Joins a hand-turned tap switch to a transformer's cover and keeps the oil in. The switch must stay hung when its gland is lifted off for new seals.

- Datum: switch axis, cover's top face. The cover is 12.7 mm steel with a 62 mm hole.
- Below: the switch's tube, 60 mm outside and 28 mm inside, its end 2 mm above the datum. It has three M6 threads on a 44 mm circle at 60, 180 and 300 degrees; their screws go in from above, on 12 mm washers.
- Above: the gland's flange, 101.6 mm across, seats 19 mm up. It has three 6.6 mm holes on an 86 mm circle at 75, 195 and 315 degrees, and a spigot 71.8 mm across and 2 mm long.
- Gasket: 72 x 60 mm, 4 mm thick, to be squeezed by a quarter.
- An 18 mm spindle collar turns in the middle.
- 35 kPa of oil; 10 N m by hand; outdoors.
- 150 a year.

Two joints share this boss, and they must come apart separately. So the tube hangs from an inner ledge, and the gland closes on the outer rim. It is turned from 101.6 mm mild steel bar, 19 mm high, and welded to the cover.

A recess underneath, 60.2 mm across and 2 mm deep, centres the tube. The ledge above it is 6 mm thick, with three 6.6 mm holes and a 28 mm bore to match the tube. The well over the ledge is 57 mm across, because the screws' washers reach out to 56 mm.

The gasket lies in a 72 mm recess, 5 mm deep. The gland's spigot takes 2 mm of that and leaves 3 mm for the 4 mm gasket. The flange then lands metal to metal, so the screws can't crush the rubber.

The gland's M6 threads lie outside the gasket. They are blind, with about 5 mm of steel below, so oil that creeps in between boss and cover can't reach them. A jig sets both hole circles.

CAD program (FreeCAD, mm):

```python
"""Tap boss. The switch's tube is screwed to its ledge, inside the gasket"""

import FreeCAD as App
import Part
from FreeCAD import Vector
from math import cos, radians, sin, tan

GASKET = 3
CLEAR = {5: 5.5, 6: 6.6, 8: 9, 10: 11, 12: 14, 16: 18, 20: 22}
PITCH = {5: 0.8, 6: 1, 8: 1.25, 10: 1.5, 12: 1.75, 16: 2, 20: 2.5}
DRILL_POINT = 140
EDGE = 0.5
LEVER_TURN = 15
TAP_BOSS_D, TAP_BOSS_H, TAP_CIRCLE, TAP_BOSS_THREAD, TAP_BOSS_DRILLED = 101.6, 19, 86, 10, 13
TAP_RECESS = 72
TAP_SPIGOT = 2
TAP_WELL = 57
TAP_LEDGE = 8
TAP_FIT = 0.2
TAP_GASKET_Z = TAP_BOSS_H - TAP_SPIGOT - GASKET
TAP_TUBE = 60
TAP_TUBE_BORE = 28
TUBE_CIRCLE = (TAP_TUBE + TAP_TUBE_BORE) / 2


def polar(radius, angle):
    return radius * cos(radians(angle)), radius * sin(radians(angle))


def bolt_circle(circle, count=4, start=None):
    """Evenly spaced places, astride the x axis unless a first angle is given."""
    return [polar(circle / 2, (180 / count if start is None else start) + 360 * k / count) for k in range(count)]


def point_length(d, angle=DRILL_POINT):
    return d / 2 / tan(radians(angle / 2))


def drilled(d, depth, angle=DRILL_POINT):
    """A blind hole, down from z = 0."""
    point = point_length(d, angle)
    hole = Part.makeCylinder(d / 2, depth, Vector(0, 0, -depth))
    tip = Part.makeCone(0, d / 2, point, Vector(0, 0, -depth - point))
    return hole.fuse(tip).removeSplitter()


def tapped(d, pitch, thread_l, depth):
    thread = Part.makeCylinder(d / 2, thread_l, Vector(0, 0, -thread_l))
    return drilled(round(d - pitch, 1), depth).fuse(thread).removeSplitter()


def boss(outer, inner, length):
    """A ring with a plain bore; its outer edge is chamfered on top."""
    body = Part.makeCylinder(outer / 2, length)
    top = [e for e in body.Edges if abs(e.CenterOfMass.z - length) < 1e-6]
    body = body.makeChamfer(2 * EDGE, top)
    return body.cut(Part.makeCylinder(inner / 2, length))


TAP_SCREWS = bolt_circle(TAP_CIRCLE, 3, 60 + LEVER_TURN)
TUBE_SCREWS = bolt_circle(TUBE_CIRCLE, 3)

part = boss(TAP_BOSS_D, TAP_TUBE_BORE, TAP_BOSS_H)
part = part.cut(Part.makeCylinder((TAP_TUBE + TAP_FIT) / 2, TAP_SPIGOT))
for x, y in TUBE_SCREWS:
    part = part.cut(Part.makeCylinder(CLEAR[6] / 2, TAP_LEDGE, Vector(x, y, 0)))
part = part.cut(Part.makeCylinder(TAP_RECESS / 2, TAP_BOSS_H - TAP_GASKET_Z, Vector(0, 0, TAP_GASKET_Z)))
part = part.cut(Part.makeCylinder(TAP_WELL / 2, TAP_BOSS_H - TAP_LEDGE, Vector(0, 0, TAP_LEDGE)))
screw_hole = tapped(6, PITCH[6], TAP_BOSS_THREAD, TAP_BOSS_DRILLED)
for x, y in TAP_SCREWS:
    part = part.cut(screw_hole.translated(Vector(x, y, TAP_BOSS_H)))

result = part.removeSplitter()
Part.show(result)
```
